A gearbox drives a chain through this shaft at 150 rpm, with 58 N m in steady work and 170 N m at starts. Measure from the mouth of the gearbox's hollow output, which has a 25 mm bore and an 8 mm keyway and takes at least 55 mm of shaft. The sprocket's hub, bored and keyed alike, sits from 98 to 143 mm, and its chain pulls at 138.5 mm with up to 4.5 kN. A ball bearing unit with a 25 mm bore and set screws fills 172 to 204 mm, its balls at 183.5. The shaft is pushed in from the far end through a 34 mm hole, with its keys already in place. One per vehicle, 150 a year, in a dry but dusty bay.

All three neighbours have 25 mm bores, so the shaft is one diameter throughout: bright C45 bar, sawn to 263 mm and ground to 24.95 mm so that it slides in. It reaches 55 mm into the gearbox and ends 4 mm beyond the bearing. With its keys in, it still passes the 34 mm hole.

The chain bends it most at the sprocket: 4.5 kN x 138.5 x 45 / 183.5 = 153 N m. The keyseat lies there too, so I count the weakened section: about 123 MPa in bending and 61 in torsion, 162 together. That is at starts only; steady work brings a third of it.

Each key is 50 mm long. At 170 N m it carries 13.6 kN over 42 x 3 mm, or 108 MPa. The two keyseats, 8 mm wide and 4 deep, lie in one line and are milled in one clamping. The ends have small chamfers, and the shaft is oiled.

The model, in OpenSCAD:

```openscad
// Layshaft. z runs away from the gearbox, and the mouth of the gearbox's output lies at z = 252.

$fn = 96;

SHAFT_D = 25;
KEY_W = 8;
KEY_H = 7;
KEY_SEAT = 4;
SLIDE_FIT = 0.05;
LONG_KEY = 50;
AXLE_SHOULDER_Y = 395;
AISLE_HUB = [45, 45];
LAYSHAFT_Y = [197, 460];
SHAFT_EDGE = 0.4;

// Cuts round-ended keyseats (shaft diameter, middle, length) into the +x side of a shaft along z.
module keyseats(seats) {
    difference() {
        children();
        for (seat = seats)
            translate([seat[0] / 2 - KEY_SEAT, 0, seat[1]])
                rotate([0, 90, 0])
                    linear_extrude(KEY_H)
                        hull()
                            for (s = [-1, 1])
                                translate([s * (seat[2] - KEY_W) / 2, 0])
                                    circle(d = KEY_W);
    }
}

// Outside of a plain sleeve with broken edges, as points of (radius, z).
function sleeve(outer, z0, z1, edge = 0.5) =
    let (r = outer / 2)
    [[r - edge, z0], [r, z0 + edge], [r, z1 - edge], [r - edge, z1]];

module shaft(ends, keys) {
    keyseats(keys)
        rotate_extrude()
            polygon(concat(
                [[0, ends[0]]],
                sleeve(SHAFT_D - SLIDE_FIT, ends[0], ends[1], SHAFT_EDGE),
                [[0, ends[1]]]
            ));
}

shaft(LAYSHAFT_Y, [
    for (z = [LAYSHAFT_Y[0] + 28, AXLE_SHOULDER_Y - AISLE_HUB[1] / 2])
        [SHAFT_D, z, LONG_KEY]
]);
```
